- Top of a soft gripper's hub. It joins the gripper to a robot's wrist and leads two air lines into it.
- Datum: top face, z = 0, on the axis.
- Wrist above: ISO 9409-1-50-4-M6 with threads and bore on its side, flange 63 mm across and 6 mm thick. A foot of 45 x 64 mm lies on the flange.
- Ring below: 100 mm outside, with a seat 70 mm across for a 1.5 mm pilot that squeezes a gasket; M3 threads on radius 45 every 60° from 0°; a 3 mm dowel at 90°, radius 45.
- Round both: a slit clamping band, 102.6 mm inside when shut and 31 mm high, its top level with the datum. It closes on the lid's rim and squeezes the gripper's bag onto the ring. Two notches in its top edge, 9 mm wide and 14.5 mm deep, let the barbs through at 15° and 35°.
- Vacuum goes to the ring at 35°, radius 45. Low pressure goes to the middle, within radius 29.
- Both lines come from the right, as 6 mm tubes on M5 barbs.
- Powder is poured at 200°, radius 42, into an M10 hole in the ring.
- Load: 330 N sideways, 182 mm below the datum. Five a year.

Like its neighbours the lid is round, so it is turned from 6061-T6, then drilled and tapped. It is 102.6 mm across and 20 mm thick. That depth lets both M5 ports run in from the side at mid-height and meet 3 mm ways from below, clear of every screw.

The wrist drops into a recess 80 mm across and 5 mm deep, which saves height and still leaves the foot 1 mm above the rim. A spigot for the 31.5 mm bore is left standing in it, beside a hole for the 6 mm pin. Four M6 screws go up from below, their heads sunk 6.5 mm, with 10 mm of metal to clamp. They open into the pressurised middle, so they must be self-sealing.

The side load is about 330 x 0.177 = 58 N m at the wrist. The two screws on the pulled side, 35 mm from the other pair, take 830 N each, some 41 MPa.

The pilot centres the lid on the ring, and the dowel makes sure that the vacuum ways meet.

CAD program (FreeCAD, mm):

```python
"""Large lid. The tool's side of the flange, sunk in its top: spigot, pin and four clearance holes."""

import math
import FreeCAD as App
import Part
from FreeCAD import Vector

TAP_DRILL = {5: 4.2}
CLEAR = {3: 3.4, 6: 6.6, 10: 11}
COUNTERBORE = {6: 11}
COUNTERSINK = {3: 6.8}
LEAD_IN = 0.5
FIT = 0.04  # across a milled seat or spigot that lines two pieces up
PRESS = 0.02  # of a dowel in its reamed hole
SHORT_DOWEL_L = 8
DOWEL_SLIP = 0.03
FLANGE_PCD = 50
FLANGE_PILOT_D = 31.5
FLANGE_PIN_D = 6
FLANGE_SINK_D, FLANGE_SINK, FLANGE_GRIP = 80, 5, 10
FLANGE_PIN = (0, FLANGE_PCD / 2)
FLANGE_PIN_DEPTH = 7
SKIN_T = 0.5
LINER_T = 1
BAG_WALL = SKIN_T + LINER_T
SQUEEZE = 0.2
PILOT_L = 1.5
LID_DOWEL_D = 3
LID_DOWEL_ANGLE = 90

bag_d, seat_d, lid_t = 100, 70, 20
bolt_r, bolts = 45, range(0, 360, 60)
fill, fill_r, fill_m = 200, 42, 10
air, air_r, vacuum = 15, 24, 35
port_m, port_tap, port_face_d, way_d = 5, 4.5, 8, 3
hub_d = bag_d + 2 * (BAG_WALL - SQUEEZE)
port_z, ring_z = -lid_t / 2, -lid_t
port_r, pilot_z = hub_d / 2 - 0.5, ring_z - PILOT_L

Z = Vector(0, 0, 1)
UNDER = Vector(0, 0, -1)
EPS = 1e-4


def polar(r, angle, z=0):
    return Vector(r * math.cos(math.radians(angle)), r * math.sin(math.radians(angle)), z)


def hole(d, depth, origin, out=Z):
    """A drill that enters a face at origin, against the face's outward direction."""
    return Part.makeCylinder(d / 2, depth, origin, out * -1)


def counterbored(m, sink, depth, origin, out=Z):
    return [hole(COUNTERBORE[m], sink, origin, out), hole(CLEAR[m], depth, origin, out)]


def countersunk(m, depth, origin):
    size = (COUNTERSINK[m] - CLEAR[m]) / 2
    cone = Part.makeCone(CLEAR[m] / 2, COUNTERSINK[m] / 2, size, origin - Vector(0, 0, size))
    return [cone, hole(CLEAR[m], depth, origin)]


def circles_at(shape, z):
    return [e for e in shape.Edges if isinstance(e.Curve, Part.Circle) and abs(e.CenterOfMass.z - z) < EPS]


def drill(shape, tools):
    for tool in tools:
        shape = shape.cut(tool)
    return shape


def lid():
    """The air port opens into the hub's middle; the vacuum port goes down to the ring, where an O-ring seals it. A dowel lets it on one way only."""
    disc = Part.makeCylinder(hub_d / 2, lid_t, Vector(0, 0, ring_z))
    pilot = Part.makeCylinder((seat_d - FIT) / 2, -pilot_z, Vector(0, 0, pilot_z))
    disc = disc.fuse(pilot).removeSplitter()
    disc = disc.makeChamfer(LEAD_IN, circles_at(disc, pilot_z) + circles_at(disc, 0))

    tools = []
    for a in bolts:
        tools += countersunk(3, lid_t, polar(bolt_r, a))
    tools.append(hole(CLEAR[fill_m], lid_t, polar(fill_r, fill)))
    tools.append(hole(LID_DOWEL_D + DOWEL_SLIP, SHORT_DOWEL_L / 2 + 1, polar(bolt_r, LID_DOWEL_ANGLE, ring_z), UNDER))
    for angle, r, z in ((air, air_r, pilot_z), (vacuum, bolt_r, ring_z)):
        out = polar(1, angle)
        port = polar(port_r, angle, port_z)
        # the spot face runs out past the rim
        tools.append(Part.makeCylinder(port_face_d / 2, 2, port, out))
        tools.append(hole(port_m, port_tap, port, out))
        tools.append(hole(TAP_DRILL[port_m], port_r - r + way_d, port, out))
        tools.append(hole(way_d, port_z - z, polar(r, angle, z), UNDER))
    return drill(disc, tools)


disc = lid()

# sink around the spigot
spigot = Part.makeCylinder((FLANGE_PILOT_D - FIT) / 2, FLANGE_SINK, Vector(0, 0, -FLANGE_SINK))
sink = Part.makeCylinder(FLANGE_SINK_D / 2, FLANGE_SINK, Vector(0, 0, -FLANGE_SINK))
disc = disc.cut(sink.cut(spigot))
spigot_rim = [e for e in circles_at(disc, 0) if abs(e.Curve.Radius - (FLANGE_PILOT_D - FIT) / 2) < EPS]
disc = disc.makeChamfer(LEAD_IN, spigot_rim)

tools = []
for a in range(45, 360, 90):
    tools += counterbored(6, -pilot_z - FLANGE_SINK - FLANGE_GRIP, -pilot_z, polar(FLANGE_PCD / 2, a, pilot_z), UNDER)
tools.append(hole(FLANGE_PIN_D - PRESS, FLANGE_PIN_DEPTH, Vector(*FLANGE_PIN, -FLANGE_SINK)))

result = drill(disc, tools)
Part.show(result)
```
